A robot arm stands in an opening of a bar counter, with its connectors below. Spilt drink must not run in. Datum: the arm's turning axis, and the counter's top.
- Opening: x −285 to 127, y ±127, corner radius 25. The arm is lifted out through it, so nothing may narrow it.
- A plinth shell hides the part. Inside, at counter level, the shell is about 170 mm to each side, and on the centre line it reaches from x = −380 to 177.
- The shell hangs on two ribs, 25 thick, centred on y = 0, one beyond each end of the opening. Each is fixed by one M4 screw along y, at x = −309 and 151, 10 mm up. Below 20.5 mm the ribs end at x = −295.5 and 137.5; above that they reach in over the opening.
- Liquid may pool 15 mm deep.
- White acrylic counter; the part is bonded to it.
- 60 a year.

What is wanted is a dam round a hole and two fixing points for the plinth. Both fit in one flat outline, so I laser-cut it from 20 mm cast acrylic, the counter's own material, which bonds well to it and grows with it. Twenty millimetres stand 5 above the deepest pool. The ribs pass over the rim at 20.5, and cast sheet sold as 20 may be 2.4 thicker or thinner. A sheet over 20 is therefore milled down to it before cutting; the thinnest, 17.6, still stands 2.6 above the pool.

The inside follows the opening exactly, so the arm still comes out. The rim is 10 mm wide, enough for a continuous line of adhesive.

At each end an ear sticks out 28 mm beside the plinth's rib, its face at y = 12.5, where the rib's side lies. A 4.5 mm hole is drilled through the ear's 12 mm thickness in a jig, 10 mm above the underside. Spirits craze the stressed edge that a laser leaves, so the drilled part is then annealed for 7 hours at 80 °C and cooled slowly, before it is bonded. The screws run sideways, so the plinth can be released without drilling the counter or breaking the dam.

The model, in OpenSCAD:

```openscad
// Kerb. Keeps what is spilt on the counter out of the well. The plinth's ribs are screwed to its ears.

$fn = 180;
eps = 0.1;

CLEAR = 4.5;  // M4
FOOT = 238;
// the opening under a plinth and its upstand
WELL_END = -285;
KERB = [10, 20];
KERB_EAR = [28, 12];
RIB_T = 25;

WELL = FOOT / 2 + 8;
KERB_ENDS = [WELL_END - KERB[0], WELL + KERB[0]];
RIB_BOLTS = [for (x = KERB_ENDS) x + sign(x) * KERB_EAR[0] / 2];

module window(u0, u1, v0, v1, radius) {
    hull()
        for (u = [u0 + radius, u1 - radius], v = [v0 + radius, v1 - radius])
            translate([u, v]) circle(radius);
}

// Under each plinth: room to unplug, unbolt and lift out the arm.
module well(wider = 0) {
    window(WELL_END - wider, WELL + wider, -WELL - wider, WELL + wider, 25 + wider);
}

difference() {
    linear_extrude(KERB[1])
        difference() {
            union() {
                well(wider = KERB[0]);
                window(KERB_ENDS[0] - KERB_EAR[0], KERB_ENDS[1] + KERB_EAR[0],
                       RIB_T / 2, RIB_T / 2 + KERB_EAR[1], 3);
            }
            well();
        }
    for (x = RIB_BOLTS)
        translate([x, RIB_T / 2 - eps, KERB[1] / 2])
            rotate([-90, 0, 0])
                cylinder(d = CLEAR, h = KERB_EAR[1] + 2 * eps);
}
```
